- Draws a cable connector's jaws together on a galvanised M8 x 1.25 bolt with an undersize thread.
- Clamp force 11 kN, reached at 18 N m.
- Datum: the nut's underside, which turns on a hardened steel washer with an 8.4 mm hole.
- The torque comes from a glass-filled polyamide head moulded round the nut from 0.3 mm upwards. Its collar is 21 mm in diameter up to 8.3 mm, then a 15.8 mm hexagon up to 12.9 mm, where a weak neck begins. The nut must stay below the neck.
- The head must neither slip round the nut nor pull off it.
- Outdoors, in rain.
- Yearly need: 200,000.

The steel thread is easily strong enough; the plastic round the flats sets the height. With 13 mm flats and a height of 10.5 mm, about 8.9 mm of each flat works at full width. The peak pressure at the corners is then 18,000 / (6 x 8.9 x 3.75² / 3) = 72 MPa. A common 6.8 mm nut would give about 120 MPa.

The 10.5 mm height still ends below the neck, and gives about eight turns of thread. The corners are chamfered 0.8 mm at both ends, so the plastic closes round them and cannot pull off.

C10C is soft enough to cold form in a few blows before piercing and tapping, with hardly any scrap. Zinc flake keeps rust away in a thin coat, and the bolt's undersize thread lets the nut keep a plain one.

The model, in build123d:

```python
"""Nut."""

from math import sqrt
from build123d import *

THREAD_D = 8
HEX_AF = 13
HEX_CHAMFER = 0.8
NUT_H = 10.5


def hexagon(across_flats, corner_r=0):
    with BuildSketch() as outline:
        RegularPolygon(across_flats / 2, 6, major_radius=False)
        if corner_r:
            fillet(outline.vertices(), corner_r)
    return outline.sketch


def chamfered_hexagon(height):
    """The nut's blank, with its corners chamfered at both ends."""
    flat, corner = HEX_AF / 2, HEX_AF / sqrt(3)
    with BuildPart() as blank:
        extrude(hexagon(HEX_AF), amount=height)
        with BuildSketch(Plane.XZ):
            Polygon((0, 0), (flat, 0), (corner, HEX_CHAMFER), (corner, height - HEX_CHAMFER), (flat, height), (0, height), align=None)
        revolve(axis=Axis.Z, mode=Mode.INTERSECT)
    return blank.part


with BuildPart() as nut:
    add(chamfered_hexagon(NUT_H))
    Hole(THREAD_D / 2)

result = nut.part
```
